On a desk, a 122 g handheld fan stands upright in this holder, which may take up 55 mm and must not tip on an 8 degree slope while the fan pushes back with 0.09 N, 140 mm above its foot. The handle is 26 mm wide and 28 mm deep, with curved sides, flats 11 mm wide at front and back, and a 6 mm round where those flats meet the foot; its charging socket, 82 mm up, must stay free, and one hand should lift the fan out. Level with the holder's underside lies a steel disc, 44.8 mm across, 1.5 mm thick and 18.6 g, and a 48.4 mm rubber sole covers both; 200,000 a year.

Tipping sets the width. The whole set weighs 160 g, or 1.57 N. The thrust acts 144 mm above the desk and shifts the load by 0.09 × 144 / 1.57 = 8.3 mm, out of the sole's 24.2 mm radius. With the centre of mass about 75 mm up and some lean, it should tip at about 10 degrees, to be tested. So a drum 49.2 mm across is enough.

It is 31 mm high, and the socket takes some 24 mm of the handle. Its walls clear the handle by 0.25 mm a side at the floor and widen upward for draft. Six slim ribs take up most of that play and stop rocking; they clear by as little as 0.05 mm, so lifting out needs a trial. Two ledges carry the foot.

ABS, moulded with a straight pull, is hollow below with 2 mm walls and four thin ribs; the dished top thins from about 1.7 mm by the socket to 1.5 mm near the rim. The socket's floor leaves exactly the disc's 1.5 mm beneath it.

The model, in FreeCAD:

```python
"""Stand."""

import FreeCAD as App
import Part
from FreeCAD import Vector
from math import radians, sqrt, tan

HANDLE_W = 26
FLAT_W = 11
HALF_DEPTH, WALL, RIB_T, DRAFT, PLAY = 14, 2, 1.2, 1, 0.1
STAND_R = 24.6
STAND_H = 31
STAND_RIM = 1.6
DISH_R = 12
DISH_DEPTH = 3.5
SOCKET_ROUND = 1.2
SOCKET_FLOOR, SOCKET_PLAY, STAND_RIBS = 3.5, 0.25, 4
GUIDE_R, GUIDE_PITCH, GUIDE_TOP, REST_Y, REST_H = 1.2, 8.6, 25, 8, 0.3  # ribs that take up the socket's play, and two ledges under the handle's foot
SLOPE = tan(radians(DRAFT))
ORIGIN, UP = Vector(0, 0, 0), Vector(0, 0, 1)


def handle_x(z, inset=0):
    """Half width of the handle, z in front of or behind its middle: each side is an arc, centred just past that middle."""
    past, rise = 0.5, (HANDLE_W - FLAT_W) / 2
    r = (rise**2 + (HALF_DEPTH + past) ** 2) / (2 * rise)
    return HANDLE_W / 2 - r + sqrt((r - inset) ** 2 - (z + past) ** 2)


def turned(points):
    """A profile of (radius, z), revolved about Z."""
    profile = [Vector(r, 0, z) for r, z in points]
    return Part.Face(Part.makePolygon(profile + profile[:1])).revolve(ORIGIN, UP, 360)


def block(x, y, width, length, z0, z1, draft=0.75):
    """A block of this size at z0, which grows by its draft toward z1."""
    more = 2 * abs(z1 - z0) * tan(radians(draft))
    sections = []
    for z, w, l in ((z0, width, length), (z1, width + more, length + more)):
        corners = ((-1, -1), (1, -1), (1, 1), (-1, 1), (-1, -1))
        sections.append(Part.makePolygon([Vector(x + i * w / 2, y + j * l / 2, z) for i, j in corners]))
    return Part.makeLoft(sections, True)


def socket(play, floor):
    """The handle's section, so much larger, drafted upward from its floor."""
    sections = []
    for z in (floor, STAND_H):
        more = play + (z - SOCKET_FLOOR) * SLOPE * 0.6
        x, y = handle_x(HALF_DEPTH + more, -more), HALF_DEPTH + more
        side = HANDLE_W / 2 + more
        corner = SOCKET_ROUND + more

        # the side's arc has its centre at (middle, 0), the rounded corner at (cx, cy)
        r = ((side - x) ** 2 + y**2) / (2 * (side - x))
        middle = side - r
        cy = y - corner
        cx = middle + sqrt((r - corner) ** 2 - cy**2)
        out = Vector(cx - middle, cy, 0).normalize()
        half = (out + Vector(0, 1, 0)).normalize()
        tx, ty = cx + corner * out.x, cy + corner * out.y
        mx, my = cx + corner * half.x, cy + corner * half.y

        edges = []
        for s in (1, -1):
            edges += [
                Part.Arc(Vector(s * tx, -s * ty, z), Vector(s * side, 0, z), Vector(s * tx, s * ty, z)).toShape(),
                Part.Arc(Vector(s * tx, s * ty, z), Vector(s * mx, s * my, z), Vector(s * cx, s * y, z)).toShape(),
                Part.LineSegment(Vector(s * cx, s * y, z), Vector(-s * cx, s * y, z)).toShape(),
                Part.Arc(Vector(-s * cx, s * y, z), Vector(-s * mx, s * my, z), Vector(-s * tx, s * ty, z)).toShape(),
            ]
        sections.append(Part.Wire(edges))
    body = Part.makeLoft(sections, True)
    bottom = min(body.Faces, key=lambda f: f.CenterOfMass.z)
    return body.makeFillet(play + 0.2, bottom.Edges)


def drum(inset, corner):
    """The stand's tapered drum with its dished top, or the same so much further in."""
    r, top, dish = STAND_R - inset, STAND_H - inset, STAND_H - inset - DISH_DEPTH
    body = turned([(0, 0), (r, 0), (r - top * SLOPE, top), (r - top * SLOPE - STAND_RIM + inset / 3, top), (DISH_R, dish), (0, dish)])
    rim = max((e for e in body.Edges if e.CenterOfMass.z > top - 0.01), key=lambda e: e.Length)
    return body.makeFillet(corner, [rim])


guide = turned([(0, SOCKET_FLOOR), (GUIDE_R, SOCKET_FLOOR), (GUIDE_R - 0.2, GUIDE_TOP), (GUIDE_R - 0.7, GUIDE_TOP + 1.5), (0, GUIDE_TOP + 1.5)])

# hollow and ribbed; the drum's seam lies in a rib, so that it splits no face
underside = drum(WALL, 0.8).rotated(ORIGIN, UP, 45).cut(socket(SOCKET_PLAY + WALL, SOCKET_FLOOR - WALL))
rib = block(STAND_R - 5, 0, 12, RIB_T - 0.2, SOCKET_FLOOR + 1, STAND_H, 0.6)
for i in range(STAND_RIBS):
    underside = underside.cut(rib.rotated(ORIGIN, UP, 45 + i * 360 / STAND_RIBS))

stand = drum(0, 0.5).cut(socket(SOCKET_PLAY, SOCKET_FLOOR))
mouth = [e for e in stand.Edges if abs(e.CenterOfMass.z - STAND_H + DISH_DEPTH) < 1.5 and e.Length > FLAT_W / 3]
stand = stand.makeFillet(SOCKET_ROUND, mouth)

# each half turn keeps the guides' seams inside the wall
for angle in (0, 180):
    added = [guide.translated(Vector(HANDLE_W / 2 + GUIDE_R + PLAY / 2, 0, 0))]
    for x in (-GUIDE_PITCH / 2, GUIDE_PITCH / 2):
        added.append(guide.translated(Vector(x, HALF_DEPTH + GUIDE_R, 0)))
    added.append(block(0, REST_Y, FLAT_W, RIB_T, SOCKET_FLOOR + REST_H, SOCKET_FLOOR))
    for shape in added:
        stand = stand.fuse(shape.rotated(ORIGIN, UP, angle))

result = stand.cut(underside)
Part.show(result)
```
